A lit line on the front of a laboratory heat sealer shows whether it is heating or ready, and this part brings the light there from a two-colour lamp on a circuit board. Measured forward from the board's face, the lamp takes up less than 2 mm in the middle of the line's width, the front panel's inner face is at about 12.7 mm, and its hollowed outer face meets the long edges of a slot of 26.4 × 3.0 mm at 14.4 mm in the middle and 14.9 mm at the ends. The part goes in from behind and must not come out through the slot; it carries no load, is wiped with 70% ethanol, and is made 1,500 times a year.

The light starts narrow and has to leave as a line 26 mm long, so the part is a solid wedge of clear plastic. It is injection-moulded in polycarbonate. Acrylic is as clear but crazes in alcohol; polycarbonate still has to be tested with 70% ethanol.

With a smooth visible face, the part would miss the 26 mm line: from straight ahead only the middle 8 mm would show the lamp, because the wedge's 45° sides reflect the view from the outer 9 mm at each end back out of the front. So the whole visible face of 26 × 2.6 mm has a matt spark-eroded texture from the mould (VDI 3400 Ref 30, Ra about 3.2 µm), which scatters the light forwards. The face lies square to the mould's opening, so the texture needs no draft; all other faces stay smooth. Light that enters the flat rear end bends to at most 39° from straight ahead. From that end's edge, 4 mm from the middle, it can spread by 12.5 × tan 39° = 10.1 mm on its way to the visible face, so it reaches 14.1 mm, past the line's end at 13 mm. But only light that leaves the lamp at more than about 68° from straight ahead gets to the line's ends. The ends will still be dimmer than the middle, and whether they are bright enough has to be tried with the lamp.

The visible end is 26 × 2.6 mm, with 0.2 mm of play all round in the slot. Its flat face ends 14.5 mm from the board, 0.1 mm proud of the slot's long edges in the middle and 0.4 mm below them at the corners, so the step there is shallow. The 0.2 mm gap round it, about 2 mm deep down to the flange, can still collect dirt, and the glue must run all round the flange to keep ethanol from the board.

A flange of 30 × 6.6 × 1.5 mm lies behind the panel. It is wider than the slot, so the part cannot come out forwards, and it gives the glue a surface away from the lit face.

Behind it the pipe narrows over 9 mm from 26 to 8 mm in width and from 2.6 to 2.2 mm in height, which also gives draft. It stops 2 mm from the board, clear of the lamp.

The part in build123d (millimetres):

```python
"""Status light. Z points forwards, out of the panel; z = 0 is the flange's front face, 12.5 mm from the board's face."""

from build123d import *

WALL = 2.5
NOSE_Y = -61.5
LIGHT_Y = NOSE_Y + WALL + 0.3
LIGHT = (26, 2.6)
PANEL_Y = -46.2
ABOVE, BELOW = (Align.CENTER, Align.CENTER, Align.MIN), (Align.CENTER, Align.CENTER, Align.MAX)

with BuildPart() as guide:
    Box(*LIGHT, 2, align=ABOVE)  # its front face has a matt texture, VDI 3400 Ref 30
    Box(LIGHT[0] + 4, LIGHT[1] + 4, 1.5, align=BELOW)
    for z, size in ((-1.5, LIGHT), (LIGHT_Y - PANEL_Y + 2, (8, LIGHT[1] - 0.4))):  # pipe to the lamps
        with BuildSketch(Plane.XY.offset(z)):
            Rectangle(*size)
    loft()

result = guide.part
```
